A swivelling rail turns on a pivot that runs through a carriage of two 3 mm steel plates, and this part seats the pivot's front bush in the front plate. With the plate's outer face as datum, the bush is 38 mm outside, reaches 16 mm inward and has a 46 mm flange lying on the outer face; a gear sector turning with the pivot has its near face 17 mm inward and must be kept from wandering along it. A push on the far end of the rail loads the bush sideways with about 4 kN, in wet dust, and 300 are needed a year.

A 3 mm plate cannot hold a bush against 4 kN, so the seat has to be longer than the plate is thick.

The boss is a ring turned from S235, which welds well to the steel plate. It is 16.8 mm long, supports the full 16 mm of the bush and ends 0.2 mm short of the gear sector, so its inner face also stops the sector from wandering this way.

A 46 mm nose, 3 mm long, fits the hole in the plate and ends flush, so the bush flange lies flat. Behind it the ring steps up to 50 mm and bears on the inside of the plate.

Welding distorts the bore, so it is only rough bored first. It is fine bored to 37.96 mm in the welded plate, for a 0.04 mm press fit. The bore and both end faces of the ring are masked when the plate is powder coated: a coat of up to 0.1 mm would fill half of the gap to the sector, and would lift the bush flange.

CAD program (FreeCAD, mm):

```python
"""Front boss."""

import FreeCAD as App
import Part
from FreeCAD import Vector

PLATE_T = 3
PLATE_GAP = 38
SEAT_FIT = 0.04  # interference of a bush
FRONT_BUSH = (30, 38, 20, 46, 4)
BOSS_SEATS = (40, 46)  # in the rear plate and the front plate
END_PLAY = 0.2
SECTOR_T = 10
PLATE_OUT = PLATE_GAP / 2 + PLATE_T
BOSS_L = PLATE_OUT - SECTOR_T / 2 - END_PLAY


def half_section(*points):
    """The outline of a turned piece, as (radius, z)."""
    corners = [Vector(x, 0, z) for x, z in points]
    return Part.Face(Part.makePolygon(corners + corners[:1]))


seat = BOSS_SEATS[1]
bush = FRONT_BUSH

bore, r = (bush[1] - SEAT_FIT) / 2, seat / 2
section = half_section((bore + 0.5, 0), (r - 0.5, 0), (r, -0.5), (r, -PLATE_T), (r + 2, -PLATE_T), (r + 2, -BOSS_L), (bore, -BOSS_L), (bore, -0.5))
ring = section.revolve(Vector(0, 0, 0), Vector(0, 0, 1), 360)

result = ring
Part.show(result)
```
